This shaft carries a robot's forearm and is turned by a worm wheel inside the elbow drum. Peak torque 60 N m, slow swinging motion, 25 a year.

From the forearm's pad face, z = 0:
- The pad has four M4 threads at (±15.5, ±12) and two 5 mm pins at (±17.5, 0), standing 3.4 mm proud. Their distance may scatter by a few tenths.
- Drum face at z = 4, with a shaft seal for 28 mm from 4 to 8.
- Ball bearing, 25 mm bore, 9.5 to 16.5.
- Worm wheel with a 19 mm hexagon, 23 to 37, then a 2.5 mm spacer.
- Ball bearing, 17 mm bore, 39.5 to 44.5, held by a circlip.
- Magnet ring, 17 mm bore, 45.6 to 48.5.

Wheel and bearings go on from the magnet's end. The forearm is open to rain; the drum and the sensor's room must stay dry.

Everything is threaded on from one end, so the diameters step down from the pad: a 52 mm flange, 28 for the seal, 25.01 for the bearing, a hexagon of 18.95, then 17 with a circlip groove. I turn it from 42CrMo4 and mill the hexagon.

Only 4 mm lies between pad and drum. The flange is 3.5 mm thick and its M4 heads are countersunk, so nothing rubs.

The pins take the torque: 60 / 0.035 = 1.7 kN each. One enters a 5 mm hole. The other enters a radial slot of 6 × 5 mm, which holds it sideways but lets the distance between the pins vary.

An 11 mm bore from the sensor's end takes out about 32 g. It stops 6 mm short of the pad, so no water passes from the forearm. In the hexagon round that bore, 60 N m makes about 52 MPa.

The model, in OpenSCAD:

```openscad
// Elbow shaft. z = 0 is the middle of the worm wheel; the forearm's pad face lies at z = -30, and z runs toward the magnet.

$fn = 96;
EPS = 0.01;

LEAD_IN = 0.4;
EDGE_BREAK = 0.3;  // chamfer of the cut edges that a hand meets
RUN = 0.05;  // play of running and clamped fits, on the diameter
CLEARANCE = 4.5;  // for M4
DRUM_X = [-26, 17];
SENSOR_FLOOR = 14.5;
ELBOW_HEX = 19;
ELBOW_FACE = 14;
FOREARM_OFFSET = -51;
FOREARM_PAD = 21;
FOREARM_SCREWS = [for (i = [1, -1], j = [1, -1]) [i * 15.5, j * 12]];
FOREARM_DOWELS = [[17.5, 0], [-17.5, 0]];  // the dowels carry the elbow's torque
DOWEL_SLOT = [6, 5];  // the second dowel enters a radial slot, which takes torque but leaves their distance free

start = FOREARM_OFFSET + FOREARM_PAD;
flange = 3.5;

// Stepped through hole: steps are [diameter, depth] from the mouth inward.
module hole(steps) {
    last = steps[len(steps) - 1];
    rotate_extrude()
        polygon([
            [0, -EPS],
            [steps[0][0] / 2, -EPS],
            for (s = steps) [s[0] / 2, s[1]],
            [last[0] / 2, last[1] + EPS],
            [0, last[1] + EPS]
        ]);
}

// A bore with a lead-in.
module seat(diameter, depth)
    hole([[diameter + 2 * LEAD_IN, 0], [diameter, LEAD_IN], [diameter, depth]]);

// For ISO 10642 heads.
module countersink(size, depth) {
    mouth = 2.24 * size;
    mirror([0, 0, 1])
        hole([[mouth, 0], [CLEARANCE, (mouth - CLEARANCE) / 2], [CLEARANCE, depth]]);
}

// A slot along x with a chamfered mouth.
module dowel_slot(size, depth) {
    r = size[1] / 2;
    reach = (size[0] - size[1]) / 2;
    hull()
        for (x = [-reach, reach])
            translate([x, 0, -EPS])
                cylinder(r = r, h = depth + 2 * EPS);
    hull()
        for (x = [-reach, reach])
            translate([x, 0, -EPS])
                cylinder(r1 = r + EDGE_BREAK + EPS, r2 = r, h = EDGE_BREAK + EPS);
}

// Six flats on a shaft.
module flats(across, z0, z1)
    translate([0, 0, z0])
        linear_extrude(z1 - z0)
            difference() {
                circle(across);
                circle(across / 2 / cos(30), $fn = 6);
            }

module turned_shaft() {
    c = LEAD_IN;
    face = start + flange;
    shoulder = DRUM_X[0] + 5.5;
    hex = ELBOW_FACE / 2;
    end = SENSOR_FLOOR + 4;
    rotate_extrude($fn = 192)
        polygon([
            [0, start],
            [26 - c, start], [26, start + c],
            [26, face - c], [26 - c, face],
            [14, face],
            [14, shoulder - c], [14 - c, shoulder],
            [12.505, shoulder],
            [12.505, -hex - c], [12.505 - c, -hex],
            [10.7, -hex],
            [10.7, hex - c], [10.7 - c, hex],
            [8.5, hex],
            [8.5, SENSOR_FLOOR],
            [8.1, SENSOR_FLOOR],
            [8.1, SENSOR_FLOOR + 1.1],
            [8.5, SENSOR_FLOOR + 1.1],
            [8.5, end - c], [8.5 - c, end],
            [5.5 + c, end], [5.5, end - c],
            [5.5, start + 6], [0, start + 6]  // blind, so that the sensor's room is shut
        ]);
}

difference() {
    turned_shaft();
    flats(ELBOW_HEX - RUN, -ELBOW_FACE / 2, ELBOW_FACE / 2 + EPS);
    for (p = FOREARM_SCREWS)
        translate([p[0], p[1], start + flange])
            countersink(4, flange);
    translate([FOREARM_DOWELS[0][0], FOREARM_DOWELS[0][1], start])
        seat(5, flange);  // H7, on pins of m6
    translate([FOREARM_DOWELS[1][0], FOREARM_DOWELS[1][1], start])
        dowel_slot(DOWEL_SLOT, flange);
}
```
